We need a propeller for the right side of a scooter that tows a swimmer at up to 1.5 m/s. Seen from behind it turns clockwise. With the scooter held still, it should give 90 N and take 0.9 N m at 3,600 rpm, and about 40 N at 2,400.

Datum: the shaft's axis, y aft. It sits on a 24 mm steel disc whose rear face is at y 85, with a 10 mm pilot to y 88.5 and two M3 threads at radius 8.5. The duct round it has a radius of 52.7 mm at y 90. Ahead, a motor housing of radius 23.5 ends at y 75. Behind, a guard's dome and bars begin at y 112.

It is fitted from behind, past three bosses in the duct. They are 6.6 mm wide at radius 48, 120° apart, and end at y 103. Sand and salt water pass through it. 12,000 a year.

Three blades suit the three bosses: each blade passes between two of them. They reach radius 51.2, which leaves 1.5 mm to the duct. The pitch is 85 mm, or 3.4 m/s at 2,400 rpm, well above the tow speed, because a propeller that drags a swimmer slips a lot.

Each blade carries 30 N of thrust and 8 N of drag, centred near radius 38. At the root, radius 20.5, that is 31 N x 17.5 mm over about 27 mm3, or 20 MPa. PBT with 30% glass has several times that strength, doesn't corrode and is moulded to size. The blades thin from about 2.8 mm at the root to 1.6 at the tip.

The hub has a radius of 20.5 mm, so it runs in the shadow of the motor housing. It is hollow with 2.5 mm walls, which avoids a thick core that would sink, and it covers the steel disc. A 3 mm web is centred on the pilot and takes the two screws from behind.

The model, in CadQuery:

```python
"""Right propeller."""

import math
from itertools import accumulate
import cadquery as cq

DRAFT, RIB_DRAFT = 1.0, 0.6
FLANGE_Y = (80, 85)
FLANGE_PILOT_D = 10
FLANGE_SCREW_R = 8.5
PROP_Y, PROP_R, PROP_PITCH, BLADES = 90, 51.2, 85, 3
PROP_HUB_Y, PROP_HUB_R, PROP_WALL, PROP_WEB = (78, 102), 20.5, 2.5, 3
BLADE_ROWS = [(15, 10, 1.8), (27, 14, 1.5), (39, 17, 1.15), (52, 15, 0.8)]  # radius, half width, half thickness


def tan(angle):
    return math.tan(math.radians(angle))


def polar(r, angle):
    return r * math.cos(math.radians(angle)), r * math.sin(math.radians(angle))


def blend(rows, at):
    """The row between the given ones, on one smooth curve through them all."""
    shares = [math.prod((at - b[0]) / (a[0] - b[0]) for b in rows if b is not a) for a in rows]
    return [sum(share * row[i] for share, row in zip(shares, rows)) for i in range(1, len(rows[0]))]


def oval(half_w, half_h, fullness, count=24):
    """Points round a full oval."""
    points = []
    for k in range(count):
        c, s = polar(1, 360 * (k + 0.5) / count + 90)
        r = (abs(c) ** fullness + abs(s) ** fullness) ** (-1 / fullness)
        points.append((half_w * r * c, half_h * r * s))
    return points


def skin(rings):
    """A smooth solid through closed rings of points; each ring is drawn as two curves that meet at its first point and halfway."""
    rings = [[cq.Vector(*p) for p in (*ring, ring[0])] for ring in rings]
    model, split = rings[len(rings) // 2], len(rings[0]) // 2
    knots = [0, *accumulate((b - a).Length for a, b in zip(model, model[1:]))]
    wires = []
    for ring in rings:
        whole = cq.Edge.makeSpline(ring[:-1], periodic=True, parameters=knots)._geomAdaptor()
        start, middle = (cq.Vector(whole.DN(knots[k], 1)) for k in (0, split))
        wires.append(cq.Wire.assembleEdges([
            cq.Edge.makeSpline(ring[:split + 1], [start, middle], parameters=knots[:split + 1], scale=False),
            cq.Edge.makeSpline(ring[split:], [middle * 0.99, start * 0.99], parameters=knots[split:], scale=False),
        ]))  # tangent, but two edges to the loft
    return cq.Workplane(obj=cq.Solid.makeLoft(wires))


def rod(x, z, y, to, d, draft=0.0):
    """A boss or hole that lies along y, d across at y, that widens by the draft on its way to the other end."""
    base, way, length = cq.Vector(x, y, z), cq.Vector(0, math.copysign(1, to - y), 0), abs(to - y)
    if not draft:
        return cq.Workplane(obj=cq.Solid.makeCylinder(d / 2, length, base, way))
    return cq.Workplane(obj=cq.Solid.makeCone(d / 2, d / 2 + length * tan(draft), length, base, way))


def blade_y(r, across):
    """A blade's middle surface, at so far across from its centre line."""
    return PROP_Y + across * PROP_PITCH / (2 * math.pi * r)


def blade_rows():
    """Radius, half width and half thickness of a blade's sections."""
    first, last = BLADE_ROWS[0][0], BLADE_ROWS[-1][0]
    return [(r, *blend(BLADE_ROWS, r)) for r in (first + (last - first) * k / 5 for k in range(6))]


def blade_shadow(way, more):
    """What lies behind (way 1) or ahead of (-1) a blade's middle surface."""
    far, sections = PROP_Y + 16 * way, []
    for r, half_w, _ in blade_rows():
        w = half_w + more
        points = [(r, blade_y(r, -w) + more * way / 2, -w), (r, blade_y(r, w) + more * way / 2, w), (r, far, w), (r, far, -w)]
        sections.append(cq.Wire.makePolygon([cq.Vector(*p) for p in points], close=True))
    return cq.Workplane(obj=cq.Solid.makeLoft(sections))


(front, rear), web = PROP_HUB_Y, FLANGE_Y[1]
end_r, inner = PROP_HUB_R - (PROP_Y - front) * tan(DRAFT), PROP_HUB_R - PROP_WALL
room = rod(0, 0, front - 1, rear + 1, 2 * PROP_HUB_R - PROP_WALL)

blade = (
    skin([[(r, blade_y(r, across) + thick, across) for across, thick in oval(w, t, 3)] for r, w, t in blade_rows()])
    .intersect(rod(0, 0, front, rear, 2 * PROP_R))
    .cut(room)
)

# beside each blade the hub's draft runs on to the blade's root
runs = [
    rod(0, 0, PROP_Y + way, PROP_Y - 11 * way, 2 * PROP_HUB_R - 0.06, RIB_DRAFT).cut(room).intersect(blade_shadow(way, -0.3))
    for way in (1, -1)
]

propeller = (
    cq.Workplane("XY")
    .polyline([
        (FLANGE_PILOT_D / 2 + 0.05, web), (inner - 0.2, web), (inner, front), (end_r, front), (PROP_HUB_R, PROP_Y), (end_r, rear),
        (inner, rear), (inner - 0.3, web + PROP_WEB), (FLANGE_PILOT_D / 2 + 0.05, web + PROP_WEB),
    ])
    .close()
    .revolve(360, (0, 0, 0), (0, 1, 0))
    .edges("%CIRCLE")
    .filter(lambda e: inner - 0.5 < e.radius() < inner - 0.1)
    .fillet(1)
)

for shape in (*runs, blade):
    for k in range(BLADES):
        propeller = propeller.union(shape.rotate((0, 0, 0), (0, 1, 0), 360 * (k + 0.5) / BLADES), clean=False)

for side in (1, -1):
    propeller = propeller.cut(rod(side * FLANGE_SCREW_R, 0, web - 1, rear, 3.3), clean=False)

result = propeller.mirror("YZ")
```
